- On top of a helicopter's rotor head sits a 10 kg pod that must not turn. This piece turns with the head at 531 rpm and carries the pod's bearing.
- Datum: the rotor axis, and the tops of two posts on the head as z 0.
- Posts: 120 mm apart, each top 20 x 35 mm, with an M6 thread in its middle. Levers swing below z 0 beside them.
- Bearing: double-row, 25 x 52 x 20.6 mm, lower face at z 2.5. Its inner ring belongs to the pod and stands still. It must be held both up and down.
- The pod's 68 mm flange begins at z 29.5, and a 220 mm disc at z 35.5. Neither turns.
- Rain; the piece must be in balance.
- Three a year.

The outer ring turns under a load that stands still with the pod, so it needs a firm seat. I mill the bridge from 7075-T6 and bore the seat to 51.98 mm, a light press on the 52 mm ring.

The pod's weight pushes the ring down on to a 2.5 mm lip with a 44 mm opening. A circlip in a 55 mm groove holds it against lift. Lip, bearing, groove and 1.75 mm of metal above it add up to 27 mm, which leaves 2.5 mm under the pod's flange.

In plan the bridge is 64 mm wide at the bearing and narrows to 24 mm at its ends. That leaves 6 mm of wall round the seat and 4.5 mm beside the groove, with little mass far from the axis. Both halves are alike, so it balances once it is centred. Its screw holes don't see to that: at 6.6 mm round M6 screws they let it sit 0.3 mm off the axis, and the 10 kg pod would then shake with 9 N at 531 rpm. So before the screws are tightened, turn the head by hand with a dial gauge on the edge of the pod's flange, and tap the bridge over until the gauge moves by less than 0.05 mm.

The two M6 heads are sunk 7 mm deep. They end below the top face, and the still disc passes 8.5 mm above it.

The model, in FreeCAD:

```python
"""Steady bridge."""

import math

import FreeCAD as App
import Part
from FreeCAD import Vector

Z = Vector(0, 0, 1)
SIDES = (1, -1)
LEAD_IN = 0.5
CLEAR = {3: 3.4, 4: 4.5, 5: 5.5, 6: 6.6, 8: 9, 10: 11}
BEARINGS = {"6005": (25, 47, 12), "6010": (50, 80, 16), "6205": (25, 52, 15), "6804": (20, 32, 7), "6805": (25, 37, 7), "3205": (25, 52, 20.6)}
CIRCLIPS = {  # DIN 471 on 25 and 50, DIN 472 in the others: groove diameter, groove width, the ring's free edge and its thickness
    25: (23.9, 1.3, 28.7, 1.2), 50: (47, 2.15, 56, 2), 37: (39, 1.6, 33, 1.5), 52: (55, 2.15, 47, 2), 80: (83.5, 2.65, 72, 2.5)}
LEVER_PIVOT = 60
BRIDGE_T = 27
BRIDGE_LIP = 2.5


def rounded(corners):
    """A flat outline through corners (u, v, radius)."""
    points = [Vector(u, v, 0) for u, v, _ in corners]
    arcs = []
    for i, (_, _, radius) in enumerate(corners):
        p = points[i]
        a = (points[i - 1] - p).normalize()
        b = (points[(i + 1) % len(points)] - p).normalize()
        half = a.getAngle(b) / 2
        reach = radius / math.tan(half)
        middle = p + (a + b).normalize() * (radius / math.sin(half) - radius)
        arcs.append((p + a * reach, middle, p + b * reach))
    edges = []
    for i, (start, middle, end) in enumerate(arcs):
        edges.append(Part.Arc(start, middle, end).toShape())
        edges.append(Part.LineSegment(end, arcs[(i + 1) % len(arcs)][0]).toShape())
    return Part.Face(Part.Wire(edges))


def drill(part, mouths, way, d, depth, lead_in=0):
    tools = []
    for mouth in mouths:
        tools.append(Part.makeCylinder(d / 2, depth, Vector(*mouth), way))
        if lead_in:
            tools.append(Part.makeCone(d / 2 + lead_in, d / 2, lead_in, Vector(*mouth), way))
    for tool in tools:
        part = part.cut(tool)
    return part


def plate(corners, z0, z1):
    face = rounded(corners)
    face.translate(Z * z0)
    return face.extrude(Z * (z1 - z0))


def both_sides(half):
    """A right half outline and its mirror image."""
    return [*half, *((-x, *rest) for x, *rest in half[::-1])]


def clip_groove(size, face, way):
    """Diameter, from z and to z of a circlip's groove beside a face."""
    d, width, *_ = CIRCLIPS[size]
    return d, *sorted((face, face + way * width))


def groove(part, d, z0, z1, mouth):
    """A ring groove of diameter d, open to the diameter mouth."""
    ring = Part.makeCylinder(d / 2, z1 - z0, Vector(0, 0, z0))
    return part.cut(ring.cut(Part.makeCylinder(mouth / 2, z1 - z0, Vector(0, 0, z0))))


def bridge_groove():
    return clip_groove(52, BRIDGE_LIP + BEARINGS["3205"][2], 1)


bridge = plate(both_sides([(24, 32, 30), (LEVER_PIVOT + 10, 12, 5), (LEVER_PIVOT + 10, -12, 5), (24, -32, 30)]), 0, BRIDGE_T)
bridge = drill(bridge, [(0, 0, BRIDGE_T)], -Z, 51.98, BRIDGE_T - BRIDGE_LIP, LEAD_IN)
bridge = drill(bridge, [(0, 0, 0)], Z, 44, BRIDGE_T)
bridge = groove(bridge, *bridge_groove(), 50)
for d, depth in ((11, 7), (CLEAR[6], BRIDGE_T)):
    bridge = drill(bridge, [(s * LEVER_PIVOT, 0, BRIDGE_T) for s in SIDES], -Z, d, depth)

result = bridge.removeSplitter()
Part.show(result)
```
